- Fixed stub axle for one guide roller of a lift trolley; four per machine, 600 a year.
- Datum: outer face of the trolley's side plate, which is 8 mm mild steel and has a 16.2 mm through hole for each pin.
- Bearing: 20 × 47 × 14, inner face at 13, outer face at 27. Its inner ring measures 28.6 outside and must be clamped endwise.
- Roller: 62 across. Inboard of the bearing it has a 40 mm bore and reaches to 1 mm from the plate.
- Radial load: 350 N from the overhung carriage and film pull, 700 N with shock.
- The four pins must stand square and in line.

The bearing fixes the 20 mm seat; the rest is about reaching it squarely from the plate. A 16 mm spigot enters the plate and locates the pin. It is 7 long, so it ends 1 mm inside the back face. A 26 mm collar seats on the plate and ends at 13 as the bearing's shoulder, below the ring's 28.6.

The collar leaves 7 mm all round inside the roller's bore, which is room for a weld at its foot. That is why the steel is S355 and not a free-cutting grade.

The load acts 20 mm off the plate. Even the spigot alone would see only 700 × 20 / 402 = 35 MPa. The seat stops 0.5 mm short of the ring's outer face, so the end washer clamps the ring. It is held by an M8 screw in a thread 18 deep. Two set-ups on the lathe make the pin.

The model, in CadQuery:

```python
"""Roller pin."""

import cadquery as cq

BASE_T = 8
PITCH = {3: 0.5, 4: 0.7, 5: 0.8, 6: 1, 8: 1.25, 10: 1.5, 12: 1.75}
BEARINGS = {6001: (12, 17.1, 28, 8), 6204: (20, 28.6, 47, 14), 6206: (30, 40.2, 62, 16)}  # bore, inner ring, outside, width
AXLE_SHORT = 0.5
TROLLEY_Y = 130
ROLLER_Y = 143


def spin(section):
    """Revolves a half section (diameter, z) about z."""
    points = [(diameter / 2, height) for diameter, height in section]
    return cq.Workplane("XZ").polyline(points).close().revolve(360, (0, 0, 0), (0, 1, 0))


def blind_thread(d, z, way, depth):
    """A tapped hole on the axis, entered at z along way (1 or -1): the thread, then the tap drill's run-out and point."""
    core, end = round(d - PITCH[d] + 0.01, 1), depth + 3 * PITCH[d]
    return spin([(a, z + way * b) for a, b in ((0, 0), (d, 0), (d, depth), (core, depth), (core, end), (0, end + 0.3 * core))])


d, w, z = BEARINGS[6204][0], BEARINGS[6204][3] - AXLE_SHORT, ROLLER_Y - TROLLEY_Y
part = spin([(0, 1 - BASE_T), (15, 1 - BASE_T), (16, 1.5 - BASE_T), (16, 0), (26, 0), (26, z), (d, z), (d, z + w - 0.5), (d - 1, z + w), (0, z + w)])

result = part.cut(blind_thread(8, z + w, -1, 18))
```
